In a robot's head, one part carries the radios and ties the plastic shell to its pillars. Positions are from the head's middle, y to the rear.

- Shell: 3 mm ABS floor below this part, 735 by 375 mm free inside.
- Four pillars, tapped M8, at x = ±95, y = -140 and -70. Their 14 mm ends pass through the shell's floor and are flush with its top. Four lid spacers, M5, at x = ±240, y = ±130.
- Cables come up between the pillars, x within ±55.
- Radio boards, 70 by 54 mm, at x = ±300, y = ±150, with holes 30 mm to each side. The aerial is in the middle of the outer long edge and needs 15 mm free of metal.
- A control board at x = -150, y = 60, holes at ±50 by ±35 mm. A Wi-Fi unit at x = 170, y = 60, holes 56 mm to each side. Below each of these two holes the shell's floor has one of 12 mm, as room for a nut.
- The head weighs 7 kg, and people push it with 200 N.
- 120 a year; low mass, as it sits 1.6 m up.

A metal plate lets the pillar screws clamp metal and spreads a push on the head over the soft floor. I laser cut it flat from 3 mm 5052 aluminium. At 696 by 316 mm it weighs about 1.7 kg, where steel would weigh 4.9.

Aluminium would spoil the radios if it lay under their aerials. The plate therefore ends at y = ±158, while the boards reach ±177. A notch, 44 mm wide and open to the edge, cuts back to y = ±135 under each aerial.

Four 9 mm holes take the pillars' screws and four 5.5 mm holes the spacers'. Between the pillars a slot of 130 by 50 mm passes the cables. The boards stand on pressed-in M3 standoffs, in 4.2 mm holes, and the Wi-Fi unit on M4 clinch nuts, in 5.4 mm holes. All can then be screwed from above, with the shell in place. The bare metal needs no coating indoors.

The part in CadQuery (millimetres):

```python
"""Antenna plate. Each radio's antenna stands out over a notch in its edge, 20 from the nearest metal."""

import cadquery as cq

CLEAR = {3: 3.4, 4: 4.5, 5: 5.5, 6: 6.6, 8: 9, 10: 11}  # ISO 273 medium
STANDOFF_HOLE = 4.2
CLINCH_HOLE = 5.4
ALU_T = 3
IO_HOLES = [(x, y) for x in (-50, 50) for y in (-35, 35)]
RADIO_HOLES = [(-30, 0), (30, 0)]
HEAD_UNITS = {"Wi-Fi client": ((100, 70, 30), [(170, 60)])}
COLUMN_Y = -391
HEAD_W = 746
HEAD_Y = -286
HEAD_PILLARS = [(x, y) for x in (-95, 95) for y in (-35, 35)]
SPACERS = [(x, y) for x in (-240, 240) for y in (-130, 130)]
RADIOS, HEAD_IO = [(-300, -150), (300, -150), (300, 150), (-300, 150)], (-150, 60)
SIDES = (-1, 1)


def shifted(spots, x, y):
    return [(a + x, b + y) for a, b in spots]


def pad(spots, w, h, height, r):
    """Rectangles w x h about the spots, with corner radius r."""
    return cq.Workplane("XY").pushPoints(spots).rect(w, h).extrude(height).edges("|Z").fillet(r)


HEAD_OFFSET = COLUMN_Y - HEAD_Y


def feet(size):
    return [(s * (size[0] / 2 + 6), 0) for s in SIDES]


def unit_holes(units):
    return [hole for size, spots in units.values() for spot in spots for hole in shifted(feet(size), *spot)]


ANTENNA_STANDOFFS = [hole for spot in RADIOS for hole in shifted(RADIO_HOLES, *spot)] + shifted(IO_HOLES, *HEAD_IO)

plate = (
    pad([(0, 0)], HEAD_W - 50, 2 * abs(RADIOS[0][1]) + 16, -ALU_T, 5)
    .cut(pad(RADIOS, 44, 30, -ALU_T, 5))
    .pushPoints([(0, HEAD_OFFSET)])
    .slot2D(130, 50)
    .cutBlind(-ALU_T)
    .pushPoints(shifted(HEAD_PILLARS, 0, HEAD_OFFSET))
    .hole(CLEAR[8])
    .pushPoints(SPACERS)
    .hole(CLEAR[5])
    .pushPoints(ANTENNA_STANDOFFS)
    .hole(STANDOFF_HOLE)
    .pushPoints(unit_holes(HEAD_UNITS))
    .hole(CLINCH_HOLE)
)

result = plate
```
